- Joins a robot hand's palm plate to the arm's tool plate, and lets the hand come off without disturbing the arm joint.
- Datum: centre of the tool plate's 6 mm pilot pin, on its face.
- Tool plate: four M2.5 tapped holes on 26 x 22 mm; a 3 mm pin 12.5 mm from the pilot along the 26 mm side; both pins 2.5 mm high.
- Palm plate: 7 mm thick, standing upright, centred over the pilot and parallel to the 26 mm side. Its lower edge is 3 mm above the tool plate, but on the 3 mm pin's side it drops to 0.5 mm from 16.3 mm off centre outward. Two M2 threads open on its front face, 8 mm each side of centre and 5.3 mm up.
- Load: 0.8 N m tipping the palm forward or back, in dry indoor use.
- Quantity: 10 a year.

The palm has to lift off alone, so the tab holds it in a slot and two M2 screws pass through from the front. I mill it from 6061-T6 in two main settings: slot and flange from above, then the mounting face with its reamed 6 mm and 3 mm holes.

The flange is 32 x 29 x 3 mm, which takes the 26 x 22 pattern and is thicker than the pins are high. The slot is 7.1 mm wide and 5.5 mm deep, with 0.3 mm chamfers to lead the plate in. Its walls are 23 mm wide. The rear one is 3.9 mm thick, and if it took the whole 0.8 N m at its root it would see 800 / 58 = 14 MPa.

The front wall is 7 mm thick and carries the screws. Its front corners are rounded to 2.2 mm, because square ones would foul the heads of the M2.5 screws beside them.

CAD program (CadQuery, mm):

```python
"""Wrist tab.

The origin is on the tool plate's face, 12.5 mm in front of the pilot pin's centre; x runs toward the 3 mm pin, y toward the palm's back, z up.
"""

import cadquery as cq

CHEEK_L = 9
LEAD_IN = 0.3
PALM_Y = CHEEK_L
PALM_T = 7
PALM_BACK = PALM_Y + PALM_T
TAB_W, TAB_T, TAB_Y, TAB_HOLES, TAB_HOLE_D = 32, 3, (-2, 27), (26, 22), 2.9
TAB_PILOT_D, TAB_DOWEL_D, TAB_DOWEL_X = 6, 3, 12.5   # H7, under the palm's edge
TONGUE_W, TONGUE_Y, TONGUE_TOP, TONGUE_R, TAB_SCREWS, TAB_SCREW_Z = 23, 2, 8.5, 2.2, 16, 5.3
TAB_LIP_T, TAB_SLOT_PLAY = 4, 0.1       # the palm stands in a slot
CLEAR_M2 = 2.2

TAB_MID = sum(TAB_Y) / 2

plate = (
    cq.Workplane("XY", origin=(0, TAB_MID, 0))
    .rect(TAB_W, TAB_Y[1] - TAB_Y[0])
    .extrude(TAB_T)
    .edges("|Z")
    .fillet(2.5)
)

tongue = (
    cq.Workplane("XY", origin=(0, TONGUE_Y, TAB_T))
    .box(TONGUE_W, PALM_Y - TONGUE_Y, TONGUE_TOP - TAB_T, centered=(True, False, False))
    .edges("|Z and <Y")
    .fillet(TONGUE_R)
    .edges(">Y and >Z")
    .chamfer(LEAD_IN)
)

lip = (
    cq.Workplane("XY", origin=(0, PALM_BACK + TAB_SLOT_PLAY, TAB_T))
    .box(TONGUE_W, TAB_LIP_T - TAB_SLOT_PLAY, TONGUE_TOP - TAB_T, centered=(True, False, False))
    .edges("<Y and >Z")
    .chamfer(LEAD_IN)
)

underside = cq.Plane(origin=(0, TAB_MID, 0), xDir=(1, 0, 0), normal=(0, 0, -1))

tab = (
    plate.union(tongue)
    .union(lip)
    # plate screws
    .copyWorkplane(cq.Workplane("XY", origin=(0, TAB_MID, TAB_T)))
    .rarray(*TAB_HOLES, 2, 2)
    .hole(TAB_HOLE_D, TAB_T)
    # pilot and dowel, with lead-ins on the tool plate's side
    .copyWorkplane(cq.Workplane(underside))
    .cskHole(TAB_PILOT_D, TAB_PILOT_D + 2 * LEAD_IN, 90, TAB_T)
    .copyWorkplane(cq.Workplane(underside))
    .pushPoints([(TAB_DOWEL_X, 0)])
    .cskHole(TAB_DOWEL_D, TAB_DOWEL_D + 2 * LEAD_IN, 90, TAB_T)
    # palm screws through the tongue
    .copyWorkplane(cq.Workplane("XZ", origin=(0, TONGUE_Y, TAB_SCREW_Z)))
    .pushPoints([(-TAB_SCREWS / 2, 0), (TAB_SCREWS / 2, 0)])
    .hole(CLEAR_M2, PALM_Y - TONGUE_Y)
)

result = tab
```
